A micro servo's second reduction gear takes its drive low down and passes it on higher up. All heights are in mm from its lowest face.

- It turns at 900 rpm on a fixed 1.02 pin. The pin rises from a plastic post, 4.6 across, whose top is at 1.75; the gear comes down over the post and rests on it.
- Driven by: 11 teeth, module 0.2, profile shift +0.3, full teeth from −0.35 to 0.8; 5.7 away.
- Drives: 36 teeth, module 0.25, profile shift −0.15, from 3.05 to 4.05; 5.7 away, same side. This wheel slides into mesh from above. All teeth 20 degrees.
- Reductions 46:11 in, 36:9 out.
- Between them, a pinion 3.7 across turns on that same axis, from 1.05 to 3.05.
- A bush above starts at 4.15.
- Torque: 51 mN m at a stall, tooth friction aside. Hobs here stop at module 0.3.
- 50,000 yearly, run in grease.

The post fills the middle of the gear just where its wheel must run. I therefore join wheel and pinion by a hollow drum and mould all three as one piece, in 16MnCr5 by metal injection moulding. No joint has to carry the 51 mN m.

The wheel has 46 teeth, 9.48 mm over the tips and 0.7 mm thick. The drum is 7 mm across, which leaves 0.35 mm to the pinion beside it. Its hollow is 5.6 mm wide and 1.8 mm deep: 0.5 mm clear round the post, and 0.05 mm over it. With the 0.1 mm left under the bush, the gear has 0.15 mm of end play.

The upper pinion has 9 teeth of module 0.25 and ends level with the wheel it drives. Its teeth carry 51 / 1.125 = 45 N, so the gear is case-hardened. A small cone on its end lets the next wheel slide into mesh.

The bore is 1.03 mm, for 0.01 mm of play, and 2.25 mm long. Sintering and hardening scatter by more than that play, so it is moulded about 0.03 mm under and honed to size after hardening. It leaves 0.41 mm of steel under the tooth roots.

The part in FreeCAD (millimetres):

```python
"""Second gear."""

import FreeCAD as App
import Part
from FreeCAD import Vector
import math

FAST_THINNING, SLOW_THINNING = 0.015, 0.007


class Gear:
    def __init__(self, module, teeth, shift, topping=0, thinning=FAST_THINNING):
        self.module = module
        self.teeth = teeth
        self.shift = shift
        self.topping = topping
        self.thinning = thinning


SECOND_WHEEL = Gear(0.2, 46, -0.3)
SECOND_PINION = Gear(0.25, 9, 0.45, 0.06, SLOW_THINNING)
PRESSURE_ANGLE = 20


def tip_d(gear):
    return gear.module * (gear.teeth + 2 * (1 + gear.shift - gear.topping))


TIP_LEAD, MOUTH_LEAD = 0.2, 0.1  # lead-ins: the pinion's end is bevelled 0.2 inward over 0.1 of height, the bore's mouth by 0.1
END_BORE = 1.03
THIRD_Z = 22.75
THIRD_FACE = 1.0
TRAIN_TOP = THIRD_Z + THIRD_FACE
SECOND_Z, SECOND_FACE = 19.7, 0.7
SECOND_L = TRAIN_TOP - SECOND_Z
DRUM_D, DRUM_H, DRUM_EDGE = 7.0, 2.6, 0.3
DRUM_ROOM_D, DRUM_ROOM_H = 5.6, 1.8  # hollow over the post


def toothed(gear):
    """An involute outline with a tooth on +X."""
    m, z, shift, angle = gear.module, gear.teeth, gear.shift, math.radians(PRESSURE_ANGLE)
    base, root, tip = m * z / 2 * math.cos(angle), m * (z / 2 - 1.25 + shift), tip_d(gear) / 2
    thick = math.pi / 2 + 2 * shift * math.tan(angle) - gear.thinning / m

    def at(r, turn):
        return Vector(r * math.cos(turn), r * math.sin(turn), 0)

    def half(r):
        roll = math.acos(min(base / r, 1))
        return thick / z + math.tan(angle) - angle - math.tan(roll) + roll

    low = root + 0.25 * m  # the root is rounded below this
    foot = max(base, low)
    radii = [foot + (tip - foot) * (k / 4) ** 1.5 for k in range(5)]

    def flank(middle, side):
        """The edges of one side of a tooth, from the root to the tip."""
        curve = Part.BSplineCurve()
        curve.interpolate([at(r, middle + side * half(r)) for r in radii])
        if foot > low:
            line = Part.LineSegment(at(low, middle + side * half(foot)), at(foot, middle + side * half(foot)))
            return [line.toShape(), curve.toShape()]
        return [curve.toShape()]

    edges, pitch = [], 2 * math.pi / z
    for middle in (k * pitch for k in range(z)):
        edges.extend(flank(middle, -1))
        edges.append(Part.Arc(at(tip, middle - half(tip)), at(tip, middle), at(tip, middle + half(tip))).toShape())
        edges.extend(reversed(flank(middle, 1)))
        edges.append(Part.Arc(at(low, middle + half(foot)), at(root, middle + pitch / 2), at(low, middle + pitch - half(foot))).toShape())
    return Part.Face(Part.Wire(edges))


def end_cone(z, end_d, outside_d, height):
    """The ring that is taken off the end of a pinion at z."""
    inner = Vector(end_d / 2, 0, z)
    outer = Vector(outside_d - end_d / 2, 0, z)
    lower = Vector(outside_d - end_d / 2, 0, z - 2 * height)
    section = Part.Face(Part.makePolygon([inner, outer, lower, inner]))
    return section.revolve(Vector(0, 0, 0), Vector(0, 0, 1), 360)


drum = Part.makeCylinder(DRUM_D / 2, DRUM_H)
drum = drum.makeChamfer(DRUM_EDGE, [e for e in drum.Edges if e.CenterOfMass.z > DRUM_H - 0.01])
wheel = toothed(SECOND_WHEEL).extrude(Vector(0, 0, SECOND_FACE))
pinion = toothed(SECOND_PINION).extrude(Vector(0, 0, SECOND_L - DRUM_H))
pinion.translate(Vector(0, 0, DRUM_H))
# The third wheel slides into mesh over this chamfer
pinion = pinion.cut(end_cone(SECOND_L, tip_d(SECOND_PINION) - 2 * TIP_LEAD, tip_d(SECOND_PINION), MOUTH_LEAD))
gear = drum.fuse(wheel).fuse(pinion).removeSplitter()

gear = gear.cut(Part.makeCylinder(DRUM_ROOM_D / 2, DRUM_ROOM_H))
gear = gear.cut(Part.makeCylinder(END_BORE / 2, SECOND_L, Vector(0, 0, DRUM_ROOM_H)))
gear = gear.cut(Part.makeCone(END_BORE / 2 + MOUTH_LEAD, END_BORE / 2, MOUTH_LEAD, Vector(0, 0, DRUM_ROOM_H)))

result = gear.removeSplitter()
Part.show(result)
```
